- The job: a seat between a steel platform and the lifting column of a robot stand.
- The column above is 165 mm square with R22 corners. Its 20 mm end plate has four M10 threads at (±67, ±67) from the axis.
- The platform below is 25 mm thick, with 11 mm holes at the same places.
- M10 x 55 screws come up from under the platform, pass this part and must bite 15 to 19 mm into the column.
- It is squeezed between the two, and passes on the column's weight and up to 880 N m of tipping.
- Its rim stays in sight, in a dry factory hall.
- Quantity: 2,000 a year.

The screws settle the thickness: 55 − 25 leaves 30 mm for seat and thread, so the seat may be 11 to 15 mm. I take 12 mm plate, which gives 18 mm of bite.

Tipping puts about 880 / 0.134 / 2 = 3.3 kN on each screw of the pulled pair, and the seat itself is only compressed. Aluminium is ample for that, and anodising gives the visible rim a lasting finish.

The outline is 170 mm square with R22 corners, so an even 2.5 mm shows beside the column's flats. The holes are 12 mm, wider than the platform's 11, so this piece never decides where the column stands. Everything is a plain flat profile: one laser cut, then tumbling to break the edges. No machining is needed.

The model, in build123d:

```python
"""Column foot."""

from build123d import *

FOOT, FOOT_T = 170, 12
COLUMN_CORNER = 22
COLUMN_BOLTS = 67


def corners(x, y, z=0):
    return [(x, y, z), (-x, y, z), (-x, -y, z), (x, -y, z)]


with BuildPart() as foot:
    with BuildSketch():
        RectangleRounded(FOOT, FOOT, COLUMN_CORNER)
        with Locations(*corners(COLUMN_BOLTS, COLUMN_BOLTS)):
            Circle(6, mode=Mode.SUBTRACT)
    extrude(amount=FOOT_T)

result = foot.part
```
